A magnet sits in the upper face of a very light disc of PP foam and is pulled upwards, away from the foam. Your part keeps it there. The magnet is 8 mm across, flush with the foam and on the disc's centre, which is datum.

The strongest pull is 0.16 N, reached once a turn at 200 rpm. Foam tears easily, so the pull should be spread. The disc is 88 mm across. Small stops touch its face on a 70 mm circle, and a flat ceiling comes within 0.8 mm of it, or 0.5 mm at a pad that begins 12.7 mm from the centre. The disc has no guide and can drift nearly 3 mm sideways; your part must clear stops, ceiling and pad. The whole disc weighs only 1.7 g and its lift depends on that, so keep to 0.1 g. The air around it is warm and may be damp. Yearly need: 50,000.

A film stuck over both magnet and foam holds from above. Should the foam give way beside the magnet, the film passes the pull on to the foam farther out, where glue under the magnet would have only its 50 mm² and nothing beyond. I use PET, which stays stiff and stable when warm, with an acrylic adhesive made for polyolefins, since ordinary ones hold poorly on PP.

A plain disc 22 mm across leaves 380 − 50 = 330 mm² stuck to the foam. The 0.16 N pull then comes to 0.5 kPa on average. So thin a film pulls hardest close round the magnet, though: if the first millimetre there carried it all, 0.16 N on 28 mm² would be 6 kPa, still little for a foam that tears at some hundreds of kPa. The edge lies far inside the stops' circle.

At 0.1 mm thick it leaves 0.7 mm to the ceiling, or 0.4 mm to the pad if the disc drifts under it, and weighs about 0.05 g. A round shape has no corner to start peeling, and a steel-rule die cuts it from roll in one stroke.

The model, in OpenSCAD:

```openscad
// Magnet patch.

$fn = 96;

patch_d = 22;   // adhesive film that shuts the pocket and spreads the pull over the foam
patch_t = 0.1;

cylinder(d = patch_d, h = patch_t);
```
